A sliding lid latch in a centrifuge tends to cock when its button is pushed at an angle, and liquid runs down through its slot toward a circuit board; this piece, fixed under the latch by one 2.2 mm screw at y 5.2, has to cure both and also stop the latch. With the front of the latch's plate as y 0 and its underside as z 0, the housing's floor lies from z −0.2 to −3.3, with a slot 5.8 wide from y 1.8 to 11.1, and its flat underside serves as a track about 20 wide as far as y 34. The latch travels 2.5 mm along +y and may be pushed with 50 N, and drains lie below from y 12 to 36; 10,000 are made a year.

A long guide resists cocking best, so the piece runs 29 mm back under the floor, with its top edges 0.2 mm below the track. Acetal slides well there.

A post of 5.4 × 6.8 mm rises through the slot to the latch and carries the screw. Its front and back faces meet the slot's ends, which gives the 2.5 mm of travel. At 50 N the bearing pressure is 50 / (5.4 × 3.1) = 3 MPa. The screw carries the push from the latch to the post, and is to be tested.

The section is an H, 11 mm wide and 3.6 mm high, with a 1.2 mm web. Its upper side is a gutter, closed in front and open at the back, so drips run past the post and fall over the drains. That holds while the latch is out. With the button pushed in, the piece's front stands at y 4.1 and the slot's first 2.3 mm lie open ahead of the gutter, so liquid from under the latch can still drip there. The board slopes at 48°, and with its upper edge at y 3.9 it would catch such drips and let them run on down it. Its designer is asked to notch that edge 7 mm deeper down the slope, over the middle 18 mm; the model still lacks this notch, and must have it before the centrifuge is made. The notch brings the edge forward by 7 × cos 48° = 4.7 mm to y −0.8, which is 2.6 mm ahead of the slot, so the drips fall behind the board. They land on the base, 8 to 10 mm ahead of the drains. Lacquer on the board would do less, as it can't cover the contacts of connectors and key switches. The screw's head sits in the lower channel.

Everything draws up or down, so two mould plates make it without slides.

CAD program (CadQuery, mm):

```python
"""Latch tail."""

import math
import cadquery as cq

DRAFT = 0.6
LATCH_AT = cq.Vector(0, -65.3, 60.7)
SLIDE_PLAY = 0.2
LUG_W = 5.4
LUG_L = 6.8
LUG_Y = 5.2
TRACK_Z, TAIL_W, TAIL_L, TAIL_H, TAIL_T, TAIL_SEAT = 57.4, 11, 29, 3.6, 1.2, -5.2  # TRACK_Z and LATCH_AT are in the centrifuge's coordinates, the other places in the latch's


def make_latch_tail():
    """Screwed under the latch, it keeps it from cocking, and its gutter leads drips past the board."""
    top, front = TRACK_Z - SLIDE_PLAY - LATCH_AT.z, LUG_Y - LUG_L / 2 - 0.2
    tail = cq.Workplane("XY", origin=(0, front, top - TAIL_H)).box(
        TAIL_W, TAIL_L, TAIL_H, centered=(True, False, False)
    )
    for z in (TAIL_SEAT + TAIL_T, TAIL_SEAT - TAIL_H):
        tail = tail.cut(
            cq.Workplane("XY", origin=(0, front + TAIL_T, z)).box(
                TAIL_W - 3, TAIL_L, TAIL_H, centered=(True, False, False)
            )
        )

    lug_h = -(TAIL_SEAT + TAIL_T)
    spread = 2 * lug_h * math.tan(math.radians(DRAFT))
    lug = (
        cq.Workplane("XY", origin=(0, LUG_Y, -lug_h))
        .rect(LUG_W + spread, LUG_L + spread)
        .workplane(offset=lug_h)
        .rect(LUG_W, LUG_L)
        .loft(ruled=True)
    )
    screw_hole = cq.Workplane("XY", origin=(0, LUG_Y, 0)).circle(1.2).extrude(-TAIL_SEAT, both=True)
    return tail.union(lug).cut(screw_hole)


result = make_latch_tail()
```
